The lower handle of a bolt cutter ends in this head. It hinges on the upper handle and drives a lever that passes through it.

Datum: centre of the face that the handle tube meets; X forward, Z across the thickness.

- Hinge C at (50.5, 4.6): goes into a fork with a 7.3 mm gap, cheeks rounded at 5.5 mm about C, and a floor 7.2 mm from C.
- Drive bolt D at (22.8, 4.6), carrying a free roller 8 mm in diameter and 7 mm long that must be kept from sliding off sideways.
- Both bolts: 5.9 mm shoulders, 14 mm long.
- The lever, 7 mm thick, moves in the mid-plane. At the level of the bolts it stays between X = 6 and 43, and it runs on past the hinge on the -Y side.
- Tube: flat bore 14.85 x 7 mm with round ends, 28 mm deep, then changing over 18 mm to a round 12 mm bore; 2 mm wall; no welding.
- Loads: 2.1 kN at D, 1.9 kN at C, 300 N from the hand at X = -137.
- Used outdoors; 30,000 a year.

The head has to be thin at the hinge and hollow at the lever, yet 14 mm thick for its drive bolt. I forge it solid in C45 and mill both features.

Round the hinge both faces come down to a 7 mm tongue. The cut has a 5.8 mm radius, to clear the 5.5 mm cheeks, and a 0.5 mm radius at its root. A window 7.3 mm wide goes right through from edge to edge, starting at X = 4.8 and flaring past the hinge on the lower side, where the lever runs on. Its cheeks, 3.35 mm each, also keep the roller on its bolt.

The weak section is at D, where only the cheeks are left. The hand gives 300 N x 160 mm = 48 Nm there, roughly 300 MPa at the upper edge with the bolt hole taken out, which hardened C45 carries easily.

A 31 mm tang with a tapered nose fills the flat tube, which is crimped and staked into two hollows in its back. The head is painted before the tube goes on.

The part in CadQuery (millimetres):

```python
"""Short head."""

from math import acos, atan2, cos, degrees, pi, radians, sin, tan
import cadquery as cq

DRAFT = 5
FORGED_EDGE = 1
BLADE_T, FORK_T, FORK_GAP = 7, 14, 7.3  # thicknesses
LINK_HOLE = 6
TANG_L, TANG_T, NOSE_W, NOSE_ANGLE = 31, 7, 12, 20  # the tang fills the tube's flat end and bears on its edges
HINGE, PIVOT_D = (50.5, 4.6), (22.8, 4.6)
SHORT_HEAD = [(1.8, -8.7, 1.8), (28, -107.5, -100), (33.5, -4, 3), (45.3, -0.6, 1.8), (49.5, -2.9, -2), (*HINGE, 5.4), (9, 13, -3), (5, 8.7, 1.8), (1.8, 8.7, 1.8)]
TONGUE_R = 5.8  # both faces are milled down round the hinge, to enter the fork
TONGUE_ROOT = 0.5
TONGUE = [(*centre, TONGUE_R) for centre in (HINGE, (56, -6), (64, 6), (56, 14))]
FACET_Y, FACET_ANGLE, FACET_TURN = -1.8, 12, 3.5
WINDOW_FROM, WINDOW_R, WINDOW_Y = 4.8, 3, 11
WINDOW_END = [(41.5, WINDOW_Y), (44.8, 6), (45.5, 3), (45.5, -0.8), (70, -WINDOW_Y)]
BOSS_DRAFT = 20
TUBE_D = 16
TUBE_WALL = 2
FLAT_T = TANG_T + 2 * TUBE_WALL
FLAT_W = FLAT_T + pi * (TUBE_D - FLAT_T) / 2
DENTS, DENT_R, DENT_DEPTH = (-10, -20), 3, 1.3  # staked into the back of the tang


def polar(length, angle):
    return cq.Vector(length * cos(radians(angle)), length * sin(radians(angle)))


def heading(vector):
    return degrees(atan2(vector.y, vector.x))


def tangents(arcs):
    """For each arc of an outline: its start, middle and end."""
    normals = []
    for (x, y, r), (u, v, s) in zip(arcs, arcs[1:] + arcs[:1]):
        step = cq.Vector(u - x, v - y)
        normals.append(heading(step) - degrees(acos((r - s) / step.Length)))
    points = []
    for (x, y, r), start, end in zip(arcs, normals[-1:] + normals, normals):
        sweep = (end - start) % 360 if r > 0 else -((start - end) % 360)
        points.append([cq.Vector(x, y) + polar(r, start + sweep * part) for part in (0, 0.5, 1)])
    return points


def outline(arcs):
    points = tangents(arcs)
    first = points[0][0]
    sketch = cq.Workplane("XY").moveTo(first.x, first.y)
    for (_, middle, end), following in zip(points, points[1:] + points[:1]):
        sketch = sketch.threePointArc((middle.x, middle.y), (end.x, end.y))
        sketch = sketch.lineTo(following[0].x, following[0].y)
    return sketch.close()


def drafted(arcs, height, draft, edge=0):
    """An outline raised from the parting plane, with draft and a rounded top edge."""
    body = outline(arcs).extrude(height, taper=draft)
    if edge:
        body = body.faces(">Z").edges().fillet(edge)
    return body


def tang():
    """The upper half of the tang, with a tapered nose that leads the tube on."""
    r, run = 2, TANG_L + 5
    x, y = r - TANG_L, NOSE_W / 2 - r
    flare = y + run * tan(radians(NOSE_ANGLE))
    nose = drafted([(x, -y, r), (x + run, -flare, r), (x + run, flare, r), (x, y, r)], TANG_T / 2 + 1, BOSS_DRAFT)
    return (
        cq.Workplane("YZ", origin=(2, 0, 0))
        .slot2D(FLAT_W - 2 * TUBE_WALL, TANG_T)
        .extrude(-run)
        .intersect(nose)
    )


def dents(radius):
    """Balls about the centres of the staking punches."""
    return [cq.Workplane("XY", origin=(x, 0, DENT_DEPTH - DENT_R - FLAT_T / 2)).sphere(radius) for x in DENTS]


def short_head_forging():
    facet = (
        cq.Workplane("XY")
        .box(100, 100, 20, centered=(True, True, False))
        .rotate((0, 0, 0), (1, 0, 0), FACET_ANGLE)
        .rotate((0, 0, 0), (0, 0, 1), FACET_TURN)
        .translate((HINGE[0] - 15, FACET_Y, FORK_T / 2))
    )
    head = (
        drafted(SHORT_HEAD, FORK_T / 2, DRAFT, FORGED_EDGE)
        .cut(facet)
        .union(tang())
        .mirror("XY", union=True)
    )
    for ball in dents(DENT_R + TUBE_WALL):
        head = head.cut(ball)
    return head


step = (
    outline(TONGUE)
    .extrude(FORK_T)
    .faces("<Z")
    .edges()
    .fillet(TONGUE_ROOT)
    .translate((0, 0, BLADE_T / 2))
)

window = (
    cq.Workplane("XZ")
    .placeSketch(
        *[
            cq.Sketch()
            .rect(x - WINDOW_FROM, FORK_GAP)
            .vertices()
            .fillet(WINDOW_R)
            .moved(cq.Location(cq.Vector((WINDOW_FROM + x) / 2, 0, -y)))
            for x, y in WINDOW_END
        ]
    )
    .loft(ruled=True)
)

holes = cq.Workplane("XY").pushPoints([HINGE, PIVOT_D]).circle(LINK_HOLE / 2).extrude(FORK_T, both=True)

result = short_head_forging().cut(step).cut(step.mirror("XY")).cut(window).cut(holes)
```
